Under a turntable that runs at up to 5 rpm, this block rubs on a flat iron ring and takes 250 A of welding current from it, dry and among grinding dust. A 4 mm guide pin stands parallel to the table's axis and 53 mm from it; the ring reaches out to 66 mm radius and is crossed by 10.5 mm slots that begin at 53 mm. Below, 10 mm under the ring, lies an 18 mm wide copper strip on a 44 mm long plate, with M4 threads at 12 mm to either side of the pin, square to the radius, and springs push it all upward with 64 N when the block is new, and with 9.7 N less for each millimetre that it wears; the strip, as it bends to follow, holds back up to 23 N of that. It is a wearing piece; new machines take 600 a year.

Rubbing without oil while carrying current calls for bronze with graphite, which lubricates itself and doesn't weld to the iron. It comes as sintered slab, and the block is milled from it, 18 × 44 × 10 mm, to cover the strip and its plate. About 500 mm² touch the ring, so the current is 0.5 A/mm².

The 44 mm length bridges a 10.5 mm slot easily, and a 1 mm chamfer round the top leads the block over the slot's edges until it has worn away. The two outer corners are cut by 6 × 10 mm. Uncut they would reach 65.8 mm radius, within a millimetre of the ring's edge.

The M4 button heads, 2.2 mm high, sit in bores 6.5 mm deep, which leaves 4 mm to wear before steel meets the ring. The springs don't reach that far: after 4 mm they push with 25 N, the strip may hold back 23 N, and the 2 N left would let 250 A arc. So the block must be changed once it has worn by 2.5 mm, to 7.5 mm thick. There 40 N less 23 N still leaves 17 N, or 28 kPa on the 616 mm² that touch once the chamfer has gone, and brushes commonly run at about 20. The middle hole is 4.5 mm, so the block slides freely on its pin.

The part in OpenSCAD (millimetres):

```openscad
/* Contact block. Sintered bronze-graphite, which lubricates itself and doesn't weld to the ring; it has 4 mm to wear above the screws,
but is changed after 2.5 mm, as the springs slacken. The origin lies on the guide pin's axis, at the copper strip; x points away from the table's axis, and z to the ring. */

$fn = 96;

CLEARANCE = 4.5;  // M4
COUNTERBORE = 8;  // M4
GASKET_GAP = 0.5;
TABLE_H = 120;
DRUM_TOP = 41;
CAP_T = 6.5;
CAP_Z = DRUM_TOP + GASKET_GAP;
CAP_TOP = CAP_Z + CAP_T;
RING_DEPTH = 22;
CONTACT_W = 18;
INSULATOR_H = 20;
BAR_T = 4;
LOOP_H = 16;
SPRING_Y = 12;
SPRING_PLATE_L = 44;
BLOCK_CORNER = [6, 10];
GUIDE_HOLE = 4.5;
BLOCK_BORE = 6.5;
BLOCK_EDGE = 1;
BAR_Z = CAP_TOP + INSULATOR_H;
LOOP_Z = BAR_Z + BAR_T;
BLOCK_Z = LOOP_Z + LOOP_H;
BLOCK_H = TABLE_H - RING_DEPTH - BLOCK_Z;

eps = 0.01;

SPRINGS = [for (j = [-1, 1]) [0, j * SPRING_Y]];

module contact_holes(screw_d = CLEARANCE) {
    circle(d = GUIDE_HOLE);
    for (p = SPRINGS)
        translate(p) circle(d = screw_d);
}

module block_outline() {
    x = CONTACT_W / 2;
    y = SPRING_PLATE_L / 2;
    polygon([
        [x, y - BLOCK_CORNER[1]],
        [x - BLOCK_CORNER[0], y],
        [-x, y],
        [-x, -y],
        [x - BLOCK_CORNER[0], -y],
        [x, -y + BLOCK_CORNER[1]]
    ]);
}

module block() {
    difference() {
        // lead-in over the ends of the slots
        hull() {
            linear_extrude(BLOCK_H - BLOCK_EDGE) block_outline();
            linear_extrude(BLOCK_H) offset(delta = -BLOCK_EDGE) block_outline();
        }
        translate([0, 0, -eps])
            linear_extrude(BLOCK_H + 2 * eps) contact_holes();
        for (p = SPRINGS)
            translate([p[0], p[1], BLOCK_H - BLOCK_BORE])
                cylinder(d = COUNTERBORE, h = BLOCK_BORE + eps);
    }
}

block();
```
